Your part carries the tyre of a robot vacuum's drive wheel and fixes it to the axle.

Datum: axle, z outboard from the gearbox's inner face. The axle ends at z 31. From z 24.8 it is 5.78 mm across with two flats 4.6 mm apart, and its end takes a 2.6 x 8 mm screw; a small gate stub stands on that end. The tyre is soft, 65 mm outside and 51.8 mm inside, from z 18 to 36; its bore will copy whatever grip you give it, and it is stretched on by hand.

The gearbox reaches into the wheel: radius 12.6 round the axle, and up to 20.2 from it on one side, out to z 21.4, then a boss of radius 6.1 to z 24.4. The wheel well's outer wall is at z 37.7.

Load is 8 N, torque 0.36 N m at worst, both ways, with dust and hair about. There are two in each robot, so 400,000 a year.

The gearbox needs the inner half of the wheel, so the hub is a cup: a rim 17.4 mm wide and 2.4 mm thick on a 2 mm disc at z 31 to 33, open toward the arm. Six spokes 1.4 mm thick stiffen the disc on the outer side. It is injection-moulded ABS.

A central boss reaches back to z 24.8, 0.4 mm clear of the gearbox, and holds the flats over 6.2 mm. At 0.36 N m they press about 28 MPa at their edges, the hub's tightest spot. A slot at the socket's floor clears the gate stub. The screw pulls the disc against the axle's end.

A smooth rim would let the tyre creep. Six keys, 2 mm wide and 1.2 mm high, share 0.36/0.0266 = 14 N, about 0.2 MPa on the soft tyre. Six barbs between them, 0.7 mm high with a slope on the inboard side, let the tyre slide on and then keep it from walking off.

The part in CadQuery (millimetres):

```python
"""Wheel hub."""

import cadquery as cq

WALL = 2
RIB_DRAFT = 0.6
CORNER_R = 0.9
MID = (2.6, 8, 4.9, 2.15)
CLEAR = {MID: 3}
SHAFT_D = 6
SHAFT_FLATS = 4.6
BUSH = (6, 9, 6)
HUB_R = 26
TYRE = (18, 36)
TYRE_MID = sum(TYRE) / 2
BUSH_Z = (2.2, 18.4)
AXLE_END = 31


def spun(points):
    """A profile of (radius, z) revolved about Z."""
    return cq.Workplane("XZ").polyline(points).close().revolve(360, (0, 0), (0, 1))


def level(z):
    return cq.Workplane("XY", origin=(0, 0, z))


SHANK_R = SHAFT_D / 2 - 0.11
AXLE_FLATS = BUSH_Z[1] + BUSH[2] + 0.4

inner, outer, flats = TYRE[0] + 0.3, TYRE[1] - 0.3, AXLE_FLATS

hub = spun([(0, flats), (4.9, flats), (5, AXLE_END), (HUB_R - 2.6, AXLE_END), (HUB_R - 2.4, inner), (HUB_R - 0.1, inner), (HUB_R, TYRE_MID + 0.4),
            (HUB_R - 0.1, outer), (HUB_R - 2.4, outer), (HUB_R - 2.6, AXLE_END + WALL), (0, AXLE_END + WALL)])
hub = (
    hub.edges("%CIRCLE")
    .edges(cq.selectors.BoxSelector((-1, -1, AXLE_END - 0.5), (1, 1, AXLE_END + WALL + 0.5)))
    .fillet(CORNER_R)
)

# Six barbs round the hub, which the tyre is stretched over
barbs = spun([(HUB_R - 1, TYRE_MID - 2.8), (HUB_R + 0.7, TYRE_MID), (HUB_R + 0.7, TYRE_MID + 0.8), (HUB_R - 1, TYRE_MID + 0.8)])
barbs = barbs.intersect(
    level(TYRE[0]).polarArray(HUB_R - 0.5, 30, 360, 6).rect(5, 8).extrude(TYRE[1] - TYRE[0])
)

# drive the tyre
hub_keys = (
    level(TYRE_MID + 0.4)
    .polarArray(HUB_R + 0.1, 0, 360, 6)
    .rect(2.2, 2)
    .extrude(outer - TYRE_MID - 0.4, taper=RIB_DRAFT)
)

# spokes
spokes = (
    level(AXLE_END + 1)
    .polarArray((5 + HUB_R - 1) / 2, 30, 360, 6)
    .rect(HUB_R - 1 - 5, 1.4)
    .extrude(outer - 0.5 - AXLE_END - 1, taper=1)
)

socket_d = 2 * SHANK_R + 0.06
shaft_socket = (
    level(flats)
    .circle(socket_d / 2)
    .extrude(AXLE_END - flats, taper=RIB_DRAFT)
    .intersect(level(flats).rect(socket_d + 1, SHAFT_FLATS + 0.06).extrude(AXLE_END - flats, taper=RIB_DRAFT))
)

# room for the gate stub on the axle's end
gate_room = level(flats).rect(5.2, 2).extrude(AXLE_END + 0.6 - flats)

screw_hole = level(flats).circle(CLEAR[MID] / 2).extrude(outer - flats)

result = (
    hub.union(barbs)
    .union(hub_keys)
    .union(spokes)
    .cut(shaft_socket)
    .cut(gate_room)
    .cut(screw_hole)
)
```
